Turning this spool through 90 degrees sets the oil flow to a test press's cylinder, from nothing, through a very fine metering range, to the pump's full 1.1 L/min. Oil is at up to 26 MPa. Heights are from the lower end of a fixed sleeve, 95 mm long with a 12 mm bore. Oil enters through a 5 mm hole at 30 mm. It leaves at 70 mm through a slot that begins 1 mm high and then widens to 6 mm. An O-ring in the sleeve seals the spool at 85 mm; the lower end needs a 9 x 1.8 mm one. A gear with a 10 mm bore sits on top from 95.2 to 116.2 mm, with an M6 set screw at 102.7 mm, and turns the spool in 0.36 degree steps. The spool goes in from below. 300 a year.

Fine metering needs an opening that grows slowly with angle. A groove 0.5 mm wide, turned 0.25 mm off centre at 70 mm height, does this: it deepens from nothing to about 0.19 mm over 49 degrees, with no special cutter. It ends in a flat 4.5 mm from the axis, which by 90 degrees opens the slot to about the middle of its wide part, enough for full flow. The flat runs from 30 to 74 mm and also brings the oil up from an inlet groove with an 8 mm root.

The spool is 42CrMo4, hardened and ground to 11.98 mm for a close fit. Both O-rings seal on the 12 mm bore size, so pressure gives no end thrust. The lower ring lies in the spool at 12 mm and so never crosses a port.

The top is reduced to 9.98 mm for the gear. A 4 mm long cone below it opens the sleeve's ring as the spool enters, and a flat takes the set screw. A 16 mm collar at the bottom stops against the sleeve.

CAD program (CadQuery, mm):

```python
"""Valve spool."""

import cadquery as cq

MANIFOLD_H = 95
A_Z = 70
P_Z = 30
SPOOL_D = 12
SPOOL_FLAT = 4.5
NOTCH = 0.25
NOTCH_W = 0.5
SPOOL_RING_Z = 12
TANG_D, TANG_Z, TANG_CONE, TANG_FLAT = 10, 92, 4, 4
SECTOR_HUB = 15
SECTOR_T = 6
SPOOL_FIT = SPOOL_D - 0.02
TANG_FIT = TANG_D - 0.02


def make_ring(d, bore, h, x=0, z=0):
    return cq.Workplane("XY", origin=(x, 0, z)).circle(d / 2).circle(bore / 2).extrude(h)


SPOOL_TOP = MANIFOLD_H + SECTOR_HUB + SECTOR_T
SPOOL_TANG = [(SPOOL_FIT, TANG_Z - TANG_CONE), (TANG_FIT, TANG_Z), (TANG_FIT, SPOOL_TOP)]
SPOOL_FLATS = [(SPOOL_FLAT, P_Z, A_Z + 4), (TANG_FLAT, MANIFOLD_H + 3, MANIFOLD_H + 12)]
SPOOL_GROOVES = [(SPOOL_D - 1, SPOOL_D + 4, 0, 2.5), (8, SPOOL_D, P_Z - 4, 8), (9.1, SPOOL_D, SPOOL_RING_Z - 1.25, 2.5)]

section = [(0, 0), (SPOOL_FIT, 0), *SPOOL_TANG, (0, SPOOL_TOP)]
spool = (
    cq.Workplane("XZ")
    .polyline([(d / 2, z) for d, z in section])
    .close()
    .revolve(360, (0, 0, 0), (0, 1, 0))
    .union(cq.Workplane("XY", origin=(0, 0, -4)).circle((SPOOL_D + 4) / 2).extrude(4))
)
for root, top, z, width in SPOOL_GROOVES:
    spool = spool.cut(make_ring(top, root, width, z=z))
spool = spool.faces(">Z").edges().chamfer(1)
for x, z0, z1 in SPOOL_FLATS:
    spool = spool.cut(
        cq.Workplane("XY", origin=(-x - 2, 0, z0)).rect(4, SPOOL_D).extrude(z1 - z0)
    )
spool = spool.cut(make_ring(SPOOL_D + 2, SPOOL_FIT, NOTCH_W, x=NOTCH, z=A_Z - NOTCH_W / 2))

result = spool
```
